Inside a hydraulic knee damper, a compression spring under the piston brings the shin forward. Its lower end needs a seat that keeps it central.

Datum: the flat floor of the cylinder.

- Bore 26 mm, honed and hard coated; the spring must never rub on it.
- Spring: 2 mm wire, 24 mm outside, 20 mm inside, 96 mm free, 1.7 N/mm.
- The piston's underside is 73.6 mm above the floor with the knee straight and 30.9 mm with it fully bent. The spring should give about 40 N when straight.
- A pilot under the piston, 19.6 mm in diameter, comes down to 27.9 mm above the floor.
- Two oil ports, of 3 and 3.3 mm, open into the bore 14 mm above the floor and must stay open.
- The part lies in hydraulic oil, −15 to 90 °C, and is dropped in from above.
- Quantity: 3,000 a year.

Only the spring loads this part, with 113 N at full bend, and nothing needs to fasten it: the spring holds it down. Acetal withstands the oil, and it cannot scratch the bore as it drops in. It is turned from rod.

The base is a 25.7 mm disc, 1.5 mm thick, centred by the bore. It compresses the spring by 96 − 72.1 = 23.9 mm when the knee is straight, for 41 N. Its lower edge is chamfered to find the bore.

From the disc rises a 19.6 mm mandrel. Its play in the spring takes 0.2 mm of the coils' 1 mm gap to the wall, and the disc's play in the bore 0.15 mm. At full bend the squeezed spring is also about 0.23 mm wider, which can take as much again, so the coils still stay about 0.4 mm off the wall. The mandrel ends 24 mm above the floor, 3.9 mm below the piston's pilot at full bend. Its top 4 mm taper so that the spring slips on. The oil ports face the 3.2 mm gap round the mandrel.

The model, in build123d:

```python
"""Spring guide, upright. The cylinder's floor is at z = 8; z = 0 is the axis of the damper's lower pin."""

import math
from collections import namedtuple
from build123d import *

PITCH = {2: 0.4, 2.5: 0.45, 3: 0.5, 4: 0.7, 5: 0.8, 6: 1, 8: 1.25, 10: 1.5}
DRILL_POINT = 140
Turned = namedtuple("Turned", "outside inside", defaults=((),))


def tan(degrees):
    return math.tan(math.radians(degrees))


BORE = 26
FLOOR_Z = 8
SPRING_PILOT = 19.6
SPRING_SEAT, MANDREL_TOP = FLOOR_Z + 1.5, FLOOR_Z + 24  # this mandrel and the piston's pilot keep the spring off the bore
SPRING_GUIDE = Turned([(BORE - 0.9, FLOOR_Z), (BORE - 0.3, FLOOR_Z + 0.3), (BORE - 0.3, SPRING_SEAT), (SPRING_PILOT, SPRING_SEAT), (SPRING_PILOT, MANDREL_TOP - 4), (SPRING_PILOT - 2, MANDREL_TOP)])


def aim(at, way):
    return Location(Plane(origin=at, z_dir=way))


def figure(plane, points, radius=0):
    with BuildSketch(plane) as sketch:
        with BuildLine():
            Polyline(*points, close=True)
        make_face()
        if radius:
            fillet(sketch.vertices(), radius)
    return sketch.sketch


def pitch_of(hole):
    return hole.pitch or PITCH[hole.d]


def drill(*holes):
    for h in holes:
        r, point = h.d / 2, 1 / tan(DRILL_POINT / 2)
        mouth = [(h.sink / 2, 0)] if h.kind == "lead" else [(h.sink / 2, 0), (r, h.sink / 2 - r)] if h.sink else [(r, 0)]
        if h.kind == "tap":
            core, deep = r - pitch_of(h) / 2, h.depth + 2 * pitch_of(h)
            end = [(core, h.depth), (core, deep), (0, deep + core * point * (h.d < 10))]
        else:
            end = {"drill": [(0, h.depth + r * point)], "ream": [(r - 0.1, h.depth), (r - 0.1, h.depth + 0.5), (0, h.depth + 0.5)]}.get(h.kind, [(0, h.depth)])
        cutter = revolve(figure(Plane.XZ, [(0, 0), *mouth, (r, h.depth), *end]), Axis.Z, mode=Mode.PRIVATE)
        add(aim(h.at, h.way) * cutter, mode=Mode.SUBTRACT)


def turn(shape):
    inside = shape.inside or [(0, shape.outside[0][1]), (0, shape.outside[-1][1])]
    with BuildSketch(Plane.XZ) as half:
        with BuildLine():
            for run in (shape.outside, inside):
                for a, b in zip(run, run[1:]):
                    ends = (a[0] / 2, a[1]), (b[0] / 2, b[1])
                    RadiusArc(*ends, -b[2]) if len(b) > 2 else Line(*ends)
            for out, bore in ((shape.outside[0], inside[0]), (shape.outside[-1], inside[-1])):
                Polyline(*dict.fromkeys([(out[0] / 2, out[1]), (bore[0] / 2, out[1]), (bore[0] / 2, bore[1])]))
        make_face()
    revolve(half.sketch, Axis.Z)


def turned(shape, *holes):
    with BuildPart() as piece:
        turn(shape)
        drill(*holes)
    return piece.part


result = turned(SPRING_GUIDE)
```
